Two small servo motors in each robot forearm drive toothed belts, and each needs a mount that lets the belt be tightened; that makes 6,000 mounts a year. The motor has a 40 mm square frame, a 30 mm pilot 2.5 mm long and four M4 screws on a 46 mm circle that come from the motor's side and reach 5 mm past its flange. The mount lies on a machined pad of 49 × 65 mm round a 45 × 42 mm window, through which the motor hangs, with four M4 threads at 28 mm along the arm and 54 mm across it. The motor must move 2 mm each way along the arm, which is within 14° of the belt, and then hold a pull of 150 N.

A flat plate does the whole job, and at this volume laser cutting gives outline, pilot hole and slots in one pass. It is 4 mm S235 steel, zinc-plated. The motor's M4 threads are tapped straight into it in a jig, and 4 mm gives them one full diameter of thread.

The plate measures 45 × 65 mm. On the 49 mm pad it can slide 2 mm each way without overhanging the pad's outer edge. It is no wider than the window, so it rests on its two ends, 11.5 mm deep each, and bridges the 42 mm between them. Four slots with 4 mm between their end centres allow exactly that travel, and they lie outside the window, over solid metal.

Four M4 screws at 3 kN each grip with 4 × 3 × 0.15 = 1.8 kN, twelve times the belt's pull, so friction holds the setting and no jack screw is needed. The 30.3 mm hole centres the motor by its pilot.

The model, in FreeCAD:

```python
"""Motor base."""

import math
import FreeCAD as App
import Part
from FreeCAD import Vector

CLEAR = {3: 3.4, 4: 4.5, 5: 5.5, 6: 6.6, 8: 9, 10: 11, 16: 18}
CENTRE = (0, 0)


def polar(radius, angle, centre=CENTRE):
    return centre[0] + radius * math.cos(math.radians(angle)), centre[1] + radius * math.sin(math.radians(angle))


def circle_of(d, count, first=0, centre=CENTRE):
    return [polar(d / 2, first + 360 * k / count, centre) for k in range(count)]


def jigged(level, size, depth, spots):
    """Tapped holes that are made in a drill jig."""
    return [Part.makeCylinder(size / 2, depth, Vector(x, y, level - depth)) for x, y in spots]


def slot(x, y, length, width, height):
    a, r = length / 2, width / 2
    edges = [
        Part.LineSegment(Vector(x - a, y - r, 0), Vector(x + a, y - r, 0)).toShape(),
        Part.Arc(Vector(x + a, y - r, 0), Vector(x + a + r, y, 0), Vector(x + a, y + r, 0)).toShape(),
        Part.LineSegment(Vector(x + a, y + r, 0), Vector(x - a, y + r, 0)).toShape(),
        Part.Arc(Vector(x - a, y + r, 0), Vector(x - a - r, y, 0), Vector(x - a, y - r, 0)).toShape(),
    ]
    return Part.Face(Part.Wire(edges)).extrude(Vector(0, 0, height))


SMALL_PILOT = 30
SMALL_CIRCLE = 46
BASE_SLOTS = (28, 54)  # screws of a motor base
MOTOR_BASE_THICK = 4

base = Part.makeBox(45, 65, MOTOR_BASE_THICK, Vector(-45 / 2, -65 / 2, 0))
base = base.makeFillet(6, [e for e in base.Edges if e.BoundBox.ZLength > MOTOR_BASE_THICK / 2])

cuts = [Part.makeCylinder(SMALL_PILOT / 2 + 0.15, MOTOR_BASE_THICK)]
for x in (-BASE_SLOTS[0] / 2, BASE_SLOTS[0] / 2):  # the belt is tightened in these slots
    for y in (-BASE_SLOTS[1] / 2, BASE_SLOTS[1] / 2):
        cuts.append(slot(x, y, 4, CLEAR[4], MOTOR_BASE_THICK))
cuts += jigged(MOTOR_BASE_THICK, 4, 7, circle_of(SMALL_CIRCLE, 4, 45))  # motor screws

result = base.cut(cuts)
Part.show(result)
```
